This shelf holds the laser scanner and the bumper's switches at the nose of a cleaning robot; we need 200 a year. Measure forward from the front face of the chassis's 4 mm aluminium front plate, on the centreline.

The scanner has a 50 x 50 mm base, centred 36 mm ahead and 128 mm above the floor, with two M3 threads 40 mm apart across. On each side, 44 mm from the centreline, sits a switch of 28 x 20 mm, its middle 45 mm ahead. Its two M3 holes are 20 mm apart across, 50 mm ahead. More switches hang below on the same screws.

A vertical steel bar moves between plate and switches. Its front face rests 30 mm ahead and goes back 15 mm. It has a notch 72 mm wide, with its floor 120 mm above the ground. Allow for a hand leaning on the scanner with 100 N.

The shelf has to pass through the bar's notch and then spread out in front of it, so it is a flat T. One laser-cut piece of 4 mm 5052 does it without a bend, and welds to the front plate.

The neck is 64 mm wide, 4 mm clear of the notch on each side, and its underside is 4 mm above the notch's floor. The wings begin 34 mm ahead of the plate, 4 mm in front of the resting bar, which only moves away from them. They are 118 mm wide and end 62 mm ahead, just past the scanner.

A 20 mm tab at the root enters a slot in the plate and sets the height for welding. Six 3.4 mm holes pass the M3 screws. A hand's 100 N at the scanner's middle gives 3.6 N m at the neck: over 64 x 4 mm that is 21 MPa.

CAD program (CadQuery, mm):

```python
"""Scanner shelf. x runs across from the centreline, y forward and z up from the floor; the front plate's front face lies at y = 314."""

import cadquery as cq

SIDES = (-1, 1)
FRONT_Y = (310, 314)
PLATE = 4
SHELF_Z, SCANNER_Y = 128, 350
TAB = 20
BAR_PIN_LONG = 30
BAR_Y = FRONT_Y[1] + BAR_PIN_LONG
BUMP_SWITCH_X = 44


def mirrored(half):
    """The corners of a symmetric outline, from those of its right half."""
    return [*half, *[(-x, y) for x, y in reversed(half)]]


def both(spots):
    return [(side * x, y) for x, y in spots for side in SIDES]


BUMP_SWITCH_SCREWS = both([(10, BAR_Y + 20)])
SHELF_SCREWS = both([(BUMP_SWITCH_X + x, y) for x, y in BUMP_SWITCH_SCREWS])
SCANNER_SCREWS = both([(20, SCANNER_Y)])

# corners (x, y, radius)
wing = [(32, BAR_Y + 4, 2), (BUMP_SWITCH_X + 15, BAR_Y + 4, 3), (BUMP_SWITCH_X + 15, SCANNER_Y + 26, 6)]

shelf = (
    cq.Workplane("XY", origin=(0, 0, SHELF_Z - PLATE))
    .polyline(mirrored([(32, FRONT_Y[1]), *[(x, y) for x, y, _ in wing]]))
    .close()
    .extrude(PLATE)
)
for x, y, radius in wing:
    shelf = (
        shelf.edges("|Z")
        .filter(lambda e: abs(abs(e.Center().x) - x) < 0.1 and abs(e.Center().y - y) < 0.1)
        .fillet(radius)
    )

tab = cq.Workplane("XY", origin=(0, FRONT_Y[1], SHELF_Z - PLATE)).rect(TAB, 7).extrude(PLATE)

result = (
    shelf.union(tab)
    .faces(">Z")
    .workplane(origin=(0, 0, SHELF_Z))
    .pushPoints(SCANNER_SCREWS + SHELF_SCREWS)
    .hole(3.4)
)
```
